In a board-squaring mechanism, a crank works two swinging frames through two links, one on each side. The pins are 589 mm apart on one side and 605 mm on the other. At each pin sits a bought M12 rod end, whose stud reaches 54 mm from the pin's axis and carries a 6 mm lock nut. The length must be adjustable at assembly. The link swings past the crank's hub, whose end face lies 15 mm from the link's centre line. In a jam at mid-stroke, 465 N m on the 45 mm crank puts 10.3 kN into it, as pull or push; near dead centre it can be more. A hundred links are needed a year.

One length can serve both sides if the studs take up the difference. At 532 mm, the studs enter 25 mm on the short side and 17 mm on the long one, still well over one diameter of M12.

Push decides the thickness. Round bar of 19.05 mm buckles at about 36 kN over 605 mm, 3.5 times the jam load, and passes the hub with 5.5 mm to spare. A 30 mm bar would touch it.

The weakest section is the wall round the thread, 172 mm², which sees 60 MPa at mid-stroke. S235 yields there at about 39 kN, which leaves a margin for the crank's dead centre. The outside isn't turned; a lathe faces both ends and taps them M12, 32 mm deep. Both threads have the same hand, so the length is set by turning a rod end half a turn at a time, 0.9 mm a step.

CAD program (FreeCAD, mm):

```python
"""Rod."""

import FreeCAD as App
import Part
from FreeCAD import Vector

IN = 25.4  # bar, tube and plate are stocked in inch sizes
ROD_D = 0.75 * IN
ROD_L = 532
ROD_THREAD = 32
PITCHES = {4: 0.7, 5: 0.8, 6: 1, 8: 1.25, 10: 1.5, 12: 1.75, 16: 2, 20: 2.5, 24: 3}


def tap_drill(d):
    return {4: 3.3, 8: 6.8, 12: 10.2}.get(d, d - PITCHES.get(d, 1))


def hole(piece, at, along, d, depth):
    """Cuts a round hole into the piece."""
    return piece.cut(Part.makeCylinder(d / 2, depth, at, along))


def blind_thread(piece, at, along, d, depth):
    """A tapped hole, with the tap drill's run-on and point below it."""
    core, floor = tap_drill(d), depth + 3 * PITCHES[d]
    piece = hole(piece, at, along, d, depth)
    piece = hole(piece, at, along, core, floor)
    return piece.cut(Part.makeCone(core / 2, 0, 0.3 * core, at + along * floor, along))


rod = Part.makeCylinder(ROD_D / 2, ROD_L, Vector(0, 0, -ROD_L / 2))
for z in (-1, 1):
    rod = blind_thread(rod, Vector(0, 0, z * ROD_L / 2), Vector(0, 0, -z), 12, ROD_THREAD)

result = rod
Part.show(result)
```
